- One end wall of a camera head's sealed housing; it carries the tilt shaft and its worm drive. 100 a year, outdoors, IP55.
- Datum: tilt axis on the inner face; x forward, y up, z outward, mm.
- Shaft: 6904 bearing (20 × 37 × 9), inner side flush at z 0, locating the shaft; a 28 × 40 × 5 seal outside it, ending at z 17.
- Floor, 10 thick: two M4 at x ±56 and two 4 mm dowels at x ±36, all at y −94.
- Two tie bars to the opposite wall: M5 at x ±56, y 37.
- Worm block on the inner face: M4 at (50, ±12), stopped by 4 mm pins at (42, ±13), which set the gear centres.
- Sheet cover over the edges: 144 wide inside, top at y 49, bends of 10 radius, sealed by a 5 × 4 foam strip.
- Also needed: an M12 × 1.5 breather and an M6 leak-test port.
- Load: 300 N along the shaft.

Gear centres depend on how the pin holes lie to the bearing seat, so both are cut from the inner face in one clamping, in a plate milled from 6061.

The wall is 10 mm thick. Bearing and seal need more, so a 46 mm boss rises to 17 mm. The bearing is pressed into a 36.98 mm seat against a 3 mm land. A 300 N shove outward shears that land with under 1 MPa, and the tie bars share it with the opposite wall. Inward, the press alone isn't enough: an N7 seat may come out at 36.992 mm and the ring at 36.989 mm, which leaves no grip. So the ring is also set in retaining compound over its full 9 mm width; 300 N shears that bond with 0.3 MPa, and such compounds bear several even on aluminium. It goes thinly on bare, degreased metal, clear of the balls, and cures before the shaft is loaded.

One dowel hole is round and the other a short slot, so the pair locates without fighting over pitch. The block's threads are blind, 7 mm deep, and open no way for water.

For the lowest 20 mm the plate is 144 mm wide and centres the cover's springy legs. Above that it tapers to 143 mm and ends 0.3 mm under the roof, where the bends are stiff and paint takes room. A rebate 3.4 mm deep squeezes the foam. Breather and test port sit low, clear of the worm block.

CAD program (FreeCAD, mm):

```python
"""Left end plate."""

import math
import FreeCAD as App
import Part
from FreeCAD import Vector

SIDES = (-1, 1)
PITCH = {2: 0.4, 3: 0.5, 4: 0.7, 5: 0.8, 6: 1, 8: 1.25, 10: 1.5, 12: 1.75}
CLEAR = {2: 2.4, 3: 3.4, 4: 4.5, 5: 5.5, 6: 6.6, 10: 10.5, 12: 12.5}
LEAD_IN = 0.5  # chamfer at bores and shaft ends
GRIP_N7 = 0.02
BLIND = {"hub cap": 7, "nose": 13, "lug": 10, "plate": 7, "end plate": 11, "cover": 9, "motor plate": 9, "pod": 10, "tie": 12}  # depths of blind threads
GLAND_D = 12
FLOOR_Z = 456
FLOOR_T = 10
CASE_L = 144
CASE_TOP = 604
CASE_R = 10
END_T = 10
TILT_Z = 555
END_SCREW_YS, END_DOWEL_YS, DOWEL_D, DOWEL_SLOT = (-56, 56), (-36, 36), 4, 1
TIE_Z = 592
REBATE_W = 3.4
REBATE_DEPTH = 4
COVER_PLAY, COVER_TOP_PLAY = 0.5, 0.3  # beside and above the end plates, for the cover's bends and both coats
COVER_LAND = 20  # the end plates centre the cover's legs up to this height
TILT_BEARING, TILT_SEAL, BOSS_D, BOSS_H = (20, 37, 9), (28, 40, 5), 46, 7  # 6904
WAVE_WASHER = (36.6, 30, 2, 0.4, 3)  # outside, bore, working height, thickness, waves; behind the right bearing, which floats
SEAT_PLAY = 0.02  # of bearing rings that slide into place
BREATHER_AT, TEST_PORT_AT = (-8, -63), (57, -77)  # on the left end plate
BLOCK_FROM = 18
BLOCK_WINDOW = (42, 26)
BLOCK_SCREWS = [(-12, 50), (12, 50)]
BLOCK_PIN_DEPTH = 6
BLOCK_PINS = [(s * 13, BLOCK_FROM + BLOCK_WINDOW[1] - DOWEL_D / 2) for s in SIDES]  # the window's back stops on them, and sets the centre distance


def lean(degrees):
    return math.tan(math.radians(degrees))


def drill_depth(d, depth):
    """Full-diameter depth of the core hole under a blind thread."""
    return depth + 1.5 * PITCH[d] + 0.1


def tapped(d, depth):
    """A blind tapped hole up from z = 0, with the core drill's run-out."""
    core, deep = (d - PITCH[d]) / 2, drill_depth(d, depth)
    thread = Part.makeCylinder(d / 2, depth)
    drill = Part.makeCylinder(core, deep - depth, Vector(0, 0, depth))
    tip = Part.makeCone(core, 0, core * lean(20), Vector(0, 0, deep))
    return thread.multiFuse([drill, tip])


FLOOR_MID = FLOOR_Z + FLOOR_T / 2 - TILT_Z
END_SCREWS = [(y, FLOOR_MID) for y in END_SCREW_YS]
END_DOWELS = [(y, FLOOR_MID) for y in END_DOWEL_YS]
TIE_SCREWS = [(y, TIE_Z - TILT_Z) for y in END_SCREW_YS]
TILT_BLOCK_SCREWS, TILT_BLOCK_PINS = ([(y, x) for x, y in spots] for spots in (BLOCK_SCREWS, BLOCK_PINS))
TILT_SEATS = [(TILT_BEARING[1] - GRIP_N7, TILT_BEARING[2]), (TILT_BEARING[1] + SEAT_PLAY, TILT_BEARING[2] + WAVE_WASHER[2])]  # left, right: diameter, depth
TILT_LIP_D = 31


def slab(corners, z, height, radius):
    """A slab on the outline's corners (x, y), with its upper two corners rounded."""
    points = [Vector(x, y, z) for x, y in corners]
    body = Part.Face(Part.makePolygon(points + points[:1])).extrude(Vector(0, 0, height))
    top = max(y for _, y in corners)
    edges = [e for e in body.Edges
             if abs(e.BoundBox.ZLength - height) < 0.01 and abs(e.CenterOfMass.y - top) < 0.01]
    return body.makeFillet(radius, edges)


def case_outline(inset, height):
    """The housing seen along the tilt axis, about that axis."""
    x, foot, top = CASE_L / 2 - inset, FLOOR_Z - TILT_Z, CASE_TOP - TILT_Z - inset
    return slab([(-x, foot), (x, foot), (x, top), (-x, top)], 0, height, CASE_R - inset)


def plate_rim(z, height):
    """As wide as the floor at its foot, where the cover's legs give; it tapers to clear the cover's stiff bends, and so leads the cover in."""
    foot, top = FLOOR_Z - TILT_Z, CASE_TOP - TILT_Z - COVER_TOP_PLAY
    side = [(CASE_L / 2, foot), (CASE_L / 2, foot + COVER_LAND), (CASE_L / 2 - COVER_PLAY, top)]
    return slab(side + [(-x, y) for x, y in side[::-1]], z, height, CASE_R - COVER_PLAY)


def through(spot, d):
    """A hole right through the plate."""
    return Part.makeCylinder(d / 2, END_T + 2, Vector(spot[0], spot[1], -1))


def slot(spot, length, d):
    """A slot along x right through the plate; length is between the end centres."""
    x, r = length / 2, d / 2
    a, b, c, e = Vector(-x, -r, 0), Vector(x, -r, 0), Vector(x, r, 0), Vector(-x, r, 0)
    wire = Part.Wire([
        Part.LineSegment(a, b).toShape(),
        Part.Arc(b, Vector(x + r, 0, 0), c).toShape(),
        Part.LineSegment(c, e).toShape(),
        Part.Arc(e, Vector(-x - r, 0, 0), a).toShape(),
    ])
    return Part.Face(wire).extrude(Vector(0, 0, END_T + 2)).translated(Vector(spot[0], spot[1], -1))


def end_plate(seat_d, depth):
    """What both end plates share; z = 0 is the inner face."""
    seat, lip, seal, top = seat_d / 2, TILT_LIP_D / 2, TILT_SEAL[1] / 2, END_T + BOSS_H
    plate = case_outline(REBATE_W, REBATE_DEPTH).multiFuse([
        plate_rim(REBATE_DEPTH, END_T - REBATE_DEPTH),
        Part.makeCylinder(BOSS_D / 2, top),
    ]).removeSplitter()
    bore = Part.makeCone(seat + LEAD_IN, seat, LEAD_IN).multiFuse([
        Part.makeCylinder(seat, depth - LEAD_IN, Vector(0, 0, LEAD_IN)),
        Part.makeCylinder(lip, top - TILT_SEAL[2] - depth, Vector(0, 0, depth)),
        Part.makeCylinder(seal, TILT_SEAL[2] - LEAD_IN, Vector(0, 0, top - TILT_SEAL[2])),
        Part.makeCone(seal, seal + LEAD_IN, LEAD_IN, Vector(0, 0, top - LEAD_IN)),
    ])
    plate = plate.cut(bore)
    for spots, d in ((END_SCREWS, CLEAR[4]), (TIE_SCREWS, CLEAR[5])):
        for spot in spots:
            plate = plate.cut(through(spot, d))
    # one dowel locates, the other only clocks
    plate = plate.cut(through(END_DOWELS[0], DOWEL_D))
    plate = plate.cut(slot(END_DOWELS[1], DOWEL_SLOT, DOWEL_D))
    return plate


plate = end_plate(*TILT_SEATS[0])  # the bearing is pressed in with retaining compound, as the press alone may leave it loose
for x, y in TILT_BLOCK_SCREWS:
    plate = plate.cut(tapped(4, BLIND["plate"]).translated(Vector(x, y, 0)))
for x, y in TILT_BLOCK_PINS:
    plate = plate.cut(Part.makeCylinder(DOWEL_D / 2, BLOCK_PIN_DEPTH + 0.5, Vector(x, y, 0)))
plate = plate.cut(through(BREATHER_AT, GLAND_D))
plate = plate.cut(through(TEST_PORT_AT, 6))  # for the leak test

result = plate.removeSplitter()
Part.show(result)
```
